- Holds the bearing block of a lift shaft upright on a robot's top rail. One goes on each side of the block.
- Rail: 25.4 mm square tube, 1.6 mm wall. Datum: its centre line, at the block's middle.
- The block's neck is 19 mm long and 25.4 mm wide, flush with the rail's sides. It stands on the rail's top and has a cross hole for an M4 bolt 21 mm above the datum.
- Towards the sprocket, another plate on the same rail face ends 9.3 mm from the block's middle. The other direction is free.
- The rail can take 4 mm rivets on its centre line, at multiples of 12.7 mm from the block's middle.
- Load: 100 N sideways on the block, 55 mm above the datum. The shaft's downward load goes straight into the rail.
- Sixteen a year, for blocks of both hands.

Only the 100 N reaches this part, as a tipping load and as a push sideways. The 100 N acts 42.3 mm above the rail's top, and the block tips about the far edge of its neck, so one plate is pulled up with 100 x 42.3/26.4 = 160 N.

A flat 2 mm 5052 plate carries that easily. The push is harder on it, for nothing but friction and the plates keeps the neck from sliding off the rail. Without friction, one plate bends over the rail's top edge, 8.3 mm below the bolt: 100 x 8.3 = 830 N mm on some 18 mm of its width, or 830/(18 x 2 x 2/6) = 69 MPa. 5052-H32 yields at about 160 MPa or more, so it holds. It is laser-cut, and turned over it serves the other face or hand.

The neighbouring plate decides the outline. On the sprocket side the plate ends 6.5 mm from the bolt, which leaves 2.8 mm free, and all the rivets lie on the other side. The two in use are at 12.7 and 38.1 mm. Because the pull is off to one side, the nearer one takes 160 x 38.1/25.4 = 240 N, well within a 4 mm rivet.

The plate reaches 27.9 mm above the rail's centre, enough metal over the bolt. Its free upper corner is cut away, and the remaining rivet holes are spare.

The model, in build123d:

```python
"""Bearing gusset."""

from build123d import *

INCH = 25.4
X, Y, Z = Vector(1, 0, 0), Vector(0, 1, 0), Vector(0, 0, 1)
BASE = (Align.CENTER, Align.CENTER, Align.MIN)
CLEAR = {3: 3.4, 4: 4.5, 5: 5.5, 6: 6.6}
RIVET_HOLE = 4.1
TUBE = INCH
GUSSET = 2.0
HALF = TUBE / 2
LEVELS = LOW_Z, MID_Z, TOP_Z = 17 * INCH, 34 * INCH, 50 * INCH
CAGE_TOP = TOP_Z + HALF
BLOCK_BOLT_Z = 1291.0
TOP_BEAM_H = 50.8
TOP_BEAM_T = 1.5
STAND_H = 63.5
TOP_BEAM_Z = CAGE_TOP + STAND_H + TOP_BEAM_T


def along(point, way, x=None):
    """A place whose z runs along way."""
    way = Vector(way).normalized()
    return Plane(Vector(point), x_dir=x or (X if abs(way.X) < 0.5 else Z if abs(way.Z) < 0.5 else Y), z_dir=way).location


def boss(points, way, d, length, mode=Mode.ADD):
    with Locations(*[along(p, way) for p in points]):
        Cylinder(d / 2, length, align=BASE, mode=mode)


def drill(points, way, d, depth):
    boss(points, way, d, depth, Mode.SUBTRACT)


def shaped(points, plane=Plane.XY, radius=0.0):
    """A sketch through points (u, v) or (u, v, corner radius)."""
    if sum(a[0] * b[1] - a[1] * b[0] for a, b in zip(points, [*points[1:], points[0]])) < 0:
        points = points[::-1]
    with BuildSketch(plane) as outline:
        Polygon(*[p[:2] for p in points], align=None)
        for p in points:
            if r := p[2] if len(p) > 2 else radius:
                fillet(outline.vertices().sort_by_distance((*p[:2], 0))[0], r)
    return outline.sketch


def plate(points, thickness, holes=(), radius=0.0):
    """A flat piece about z = 0 with its holes (u, v, diameter)."""
    extrude(shaped(points, radius=radius), thickness / 2, both=True)
    for d in {h[2] for h in holes}:
        drill([(u, v, -thickness / 2) for u, v, size in holes if size == d], Z, d, thickness)


def gusset(points, rivets, screws=(), radius=1.5):
    with BuildPart() as sheet:
        plate(points, GUSSET, [(*p, RIVET_HOLE) for p in rivets] + list(screws), radius)
    return sheet.part


top = TOP_BEAM_Z - TOP_BEAM_H + 1 - TOP_Z
outline = [(-6.5, -HALF), (4.5 * HALF, -HALF), (4.5 * HALF, 18, 10), (3.4 * HALF, top, 10), (-6.5, top)]

result = gusset(outline, [(k * HALF, 0) for k in range(5)], [(0, BLOCK_BOLT_Z - TOP_Z, CLEAR[4]), (2.5 * HALF, BLOCK_BOLT_Z - TOP_Z, RIVET_HOLE)])
```
